Visitors to a patrol robot hold their identity cards against its sloping front, and this part shows them where. A contactless card reader, 114 × 72 mm, lies behind the robot's 3 mm nylon skin, its face 13 mm below the outer surface. Measured from the reader's centre, the flat of the skin is about 220 mm wide at 100 mm below and narrows to 175 mm at 100 mm above. Two screw heads sit 108 mm below the centre, 73 mm to each side, and a trim strip starts 118 mm above it. The part must not weaken the reader's radio field. It lives in sun, rain and frost and is tapped all day. Make 20 a year.

Metal would shield the reader, so the plate is plastic. Grey acrylic sheet keeps its colour in sunlight, needs no paint that cards could wear through, and is laser cut to a clean edge.

I make it 164 × 196 mm, much larger than the reader, so the place is plain to see from afar. Left blank, it wouldn't show where on it the card belongs: the reader reaches only 36 mm above and below the centre, and a card of 86 × 54 mm laid level along the plate's top or bottom edge starts 98 − 54 = 44 mm from it, 8 mm clear of the reader, where it may not be read. So a card's outline is engraved in its middle, 0.2 mm deep, by the laser that cuts it. The line is 1 mm wide and runs round the outside of 86 × 54 mm, so it frames a card held there, and that card lies wholly over the reader. The sheet is cast, not extruded, so that the line comes out pale and matt on the grey. At the plate's upper edge the flat is 175 mm wide, which leaves over 5 mm on each side. At the bottom it stops 10 mm above the screws' centres, and at the top 20 mm below the strip. The corners have a 12 mm radius, so none is sharp to the hand.

It is 2 mm thick and bonded into a shallow recess, 1 mm deep, so that it stands 1 mm proud and its edge can be felt. A card on it is then 14 mm from the reader's face. It has no holes that could let in water.

The part in build123d (millimetres):

```python
"""Reader plate."""

import math
from build123d import *

READER_SIZE = (164, 196)


def outline(points, radii=0, inset=0):
    """A polygon with its sides moved in by inset and its corners rounded; the radii are those before the inset."""
    corners = [Vector(*p) for p in points]
    way = 1 if sum(a.cross(b).Z for a, b in zip(corners, corners[1:] + corners[:1])) > 0 else -1
    moved, rounds = [], []
    for k, corner in enumerate(corners):
        into, out = (corner - corners[k - 1]).normalized(), (corners[(k + 1) % len(corners)] - corner).normalized()
        normal = Vector(-into.Y - out.Y, into.X + out.X) * way
        moved.append(corner + normal * (inset / (1 + into.dot(out))))
        radius = radii[k] if isinstance(radii, (list, tuple)) else radii
        rounds.append(radius and radius - inset * way * math.copysign(1, into.cross(out).Z))
    with BuildSketch() as sketch:
        Polygon(*moved[::way], align=None)
        for corner, radius in zip(moved, rounds):
            if radius > 0:
                fillet(sketch.vertices().sort_by_distance(corner)[0], radius)
    return sketch.sketch


INLAY_T = 2
CARD, CARD_R, CARD_LINE = (86, 54), 3, (1, 0.2)  # the engraved line round the card: wide, deep


def reader_outline(inset=0):
    return outline([(s * READER_SIZE[0] / 2, t * READER_SIZE[1] / 2) for s, t in ((-1, -1), (1, -1), (1, 1), (-1, 1))], 12, inset)


with BuildPart() as plate:
    extrude(reader_outline(), INLAY_T)
    with BuildSketch(Plane.XY.offset(INLAY_T)):  # shows where to hold the card
        RectangleRounded(CARD[0] + 2 * CARD_LINE[0], CARD[1] + 2 * CARD_LINE[0], CARD_R + CARD_LINE[0])
        RectangleRounded(*CARD, CARD_R, mode=Mode.SUBTRACT)
    extrude(amount=-CARD_LINE[1], mode=Mode.SUBTRACT)

result = plate.part
```
